One finger of a log and rock grapple's jaw; 450 a year. Coordinates are from the jaw's hinge, x outward and z up, in mm.

- Two cross tubes of 80 mm diameter carry it, at (794, -152) and (920, -334).
- In the middle of the jaw the cylinder's rod eye, 100 mm in diameter, turns on its pin at (737, -46). The finger's upper end must clear it.
- At its lower end it takes a tooth adapter. The middle of the tooth's mouth is at (1007, -816), and the tooth leans 12° inward.
- The adapter's shoulder lies 45 mm above that mouth, reaching 64 mm outward and 69 mm inward. It has a slot 90 mm long, 37 mm wide and 22 mm deep. Its leg lies on the finger's inner edge for 85 mm above the shoulder, so that edge must be straight there.
- Worst load: 44 kN square to the tooth's face, 273 mm below the shoulder.
- The inner edge should wrap round a log. Rock scrapes all edges.

The finger is a bending beam that also wears, so it is cut from 35 mm wear steel of 450 HB. That thickness fits the adapter's 37 mm slot with 1 mm a side. Plasma cuts the profile and both tube holes in one go. Wear steel of this thickness is preheated before welding.

The moment is greatest at the lower tube: 44 kN × 0.68 m = 30 kN m. The plate is about 200 mm wide there. Less the 81.5 mm hole, it sees roughly 140 MPa. Below that it tapers to 133 mm at the adapter's shoulder, as the moment falls.

The inner edge runs straight for 185 mm above the shoulder, where the adapter's leg needs 85 mm, and is then hollowed to a 592 mm radius to lie round a log. The back is one long curve of 860 mm radius, without a notch.

A tenon 82 mm wide and 20 mm long enters the slot. It locates the adapter for welding and stops 2 mm short of the bottom, so the shoulders meet first.

The part in CadQuery (millimetres):

```python
"""Tine, drawn flat from the jaw's hinge: x is outward, y is the brief's z (up), and the thickness runs along z from 0."""

import math
import cadquery as cq

TUBE_PLAY = 1.5
TINE_T = 35
BACK = (1120, -463, 860)
GRIP = (809, -108, 592)
TINE_HEAD = [(881, -443, GRIP[2]), (712, -228, 130), (712, -88, 92), (885, -88, 80)]
CROSS_TUBES = [(794, -152), (920, -334)]
CROSS_D = 80
SEAM, TOOTH_TILT = (1007, -816), 12  # middle of the tooth's mouth, and its lean inward
ADAPTER_H = 45
ADAPTER_IN = 69
ADAPTER_OUT = 64
TENON_W = 82
TENON_L = 20


def turned(point, angle, about=(0, 0)):
    """A point of a plate, turned anticlockwise and laid off from another."""
    c, s = math.cos(math.radians(angle)), math.sin(math.radians(angle))
    return (about[0] + point[0] * c - point[1] * s, about[1] + point[0] * s + point[1] * c)


TENON = [(TENON_W / 2, ADAPTER_H, 3), (TENON_W / 2, ADAPTER_H - TENON_L, 4)]
TINE_END = [(*turned(c[:2], -TOOTH_TILT, SEAM), *c[2:]) for c in ((ADAPTER_OUT, ADAPTER_H), *TENON, *[(-x, y, r) for x, y, r in TENON[::-1]], (-ADAPTER_IN, ADAPTER_H, 3))]


def outline(*corners):
    """A closed outline through corners (x, y) or (x, y, radius)."""
    points = [cq.Vector(*c[:2]) for c in corners]
    sketch = cq.Workplane("XY")
    for i, (corner, point) in enumerate(zip(corners, points)):
        radius = corner[2] if len(corner) > 2 else 0
        back = (points[i - 1] - point).normalized()
        ahead = (points[(i + 1) % len(points)] - point).normalized()
        half = back.getAngle(ahead) / 2
        start = point + back * (radius / math.tan(half))
        sketch = sketch.lineTo(start.x, start.y) if i else sketch.moveTo(start.x, start.y)
        if radius:
            middle = point + (back + ahead).normalized() * (radius / math.sin(half) - radius)
            end = point + ahead * (radius / math.tan(half))
            sketch = sketch.threePointArc((middle.x, middle.y), (end.x, end.y))
    return sketch.close()


def tube_holes(sketch, d, *centres):
    """Cut holes with room for the torch's scatter; a tube lies in the bottom of its holes while it is welded."""
    return sketch.pushPoints([(x, y + TUBE_PLAY / 2) for x, y in centres]).circle((d + TUBE_PLAY) / 2 + 0.02)


def tine_outline():
    return outline(BACK, *TINE_END, *TINE_HEAD)


result = tube_holes(tine_outline(), CROSS_D, *CROSS_TUBES).extrude(TINE_T)
```
